A circuit breaker stands on a carriage that racks 50 mm along two rails. Once it is disconnected, a catch on each rail must tie rail and carriage together, so that pushing the breaker in takes the rails along. Sizes in mm from the catch's pivot.

- Pivot: 6 mm pin on the rail, 3.3 long under its head.
- Carriage stud: 4 mm, 20 behind and 7.5 below at disconnected. Stop it from moving back; let it pass freely during racking.
- Push: estimated 150 N, perhaps on one side alone.
- Release: during racking a 7 mm stud stands 18 ahead and 0.5 above. At disconnected it rises 14.
- Return: a spring of about 15 N, 8 N at disconnected, pulls forward to a post 32.5 ahead and 14 below.
- At disconnected a 13 mm stud stands 8 behind and 12 below.
- Room: 7 above, 26 below.
- 6,000 a year, for both sides.

The catch is a two-armed lever: a tail under the release stud and a toothed nose over the carriage stud. All of it lies in one plane, so it is cut by laser from 3 mm S355 and zinc plated. Being flat, it serves either rail.

While the release stud is down it holds the tail down and the nose 14.5° up. The tooth then clears the passing carriage stud by about 1.1. When the release stud rises, the spring drops the nose until its underside rests on the carriage stud, with the tooth about 0.5 behind it.

The tooth's face stands almost square to a line from the pivot. The push passes only some 0.4 from the pivot and lifts the tooth with 150 N x 0.4 mm = 0.06 N m. The spring holds it down with 8 N x 10 mm = 0.08 N m.

The nose's underside slopes, to stay 0.5 above the 13 mm stud.

The model, in CadQuery:

```python
"""Carriage catch. From its pivot on the rail, +X to the back, as the release stud (GATE) holds its tail down and its nose up. At disconnected its tooth drops behind the carriage's stud, so the rails go in and out with the breaker."""

from math import acos, atan2, cos, degrees, radians, sin
import cadquery as cq


def polar(radius, angle):
    return cq.Vector(radius * cos(radians(angle)), radius * sin(radians(angle)))


EAR_R = 3
SHEET = 3
ROD_Y = 74
GATE_AT = cq.Vector(ROD_Y, 162.5)
GATE_D = 7
CATCH_AT, CATCH_REACH, CATCH_LIFT, CATCH_EAR, CATCH_STUD_D = cq.Vector(92, 162), cq.Vector(20, -7.5), 14.5, cq.Vector(-8, -14), 4
BOSS_R = 5.5

tail = GATE_AT - CATCH_AT - cq.Vector(0, GATE_D / 2 + 2.55)
under = CATCH_REACH.y + CATCH_STUD_D / 2
face = CATCH_REACH.Length + CATCH_STUD_D / 2 + 0.6

# The boss and the ear, joined by their outer tangents
way = degrees(atan2(CATCH_EAR.y, CATCH_EAR.x))
lean = degrees(acos((BOSS_R - EAR_R) / CATCH_EAR.Length))
start = polar(BOSS_R, way + lean)
ear_start = CATCH_EAR + polar(EAR_R, way - lean)
arm = (
    cq.Workplane("XY")
    .moveTo(start.x, start.y)
    .threePointArc(polar(BOSS_R, way + 180), polar(BOSS_R, way - lean))
    .lineTo(ear_start.x, ear_start.y)
    .threePointArc(CATCH_EAR + polar(EAR_R, way), CATCH_EAR + polar(EAR_R, way + lean))
    .close()
    .extrude(SHEET)
)

# The tail, from 2 beyond the release stud to below the pivot
tail_length = 2 - tail.x
tail_bar = (
    cq.Workplane("XY")
    .center(-tail_length / 2, tail.y)
    .slot2D(tail_length + 5, 5)
    .extrude(SHEET)
)

nose = (
    cq.Workplane("XY")
    .polyline([
        cq.Vector(0, under + 1),
        cq.Vector(16, under),
        polar(face, -13.3),
        polar(face, -25),
        polar(face + 5, -19),
        cq.Vector(face + 3, 0),
        cq.Vector(0, 4.5),
    ])
    .close()
    .extrude(SHEET)
    .edges(cq.selectors.NearestToPointSelector((face + 3, 0, SHEET / 2)))
    .fillet(3)
    .rotate((0, 0, 0), (0, 0, 1), CATCH_LIFT)
)

catch = (
    arm.union(tail_bar)
    .union(nose)
    .faces(">Z")
    .workplane(origin=(0, 0, SHEET))
    .hole(6.1)
    .pushPoints([CATCH_EAR])
    .hole(2.5)
)

result = catch
```
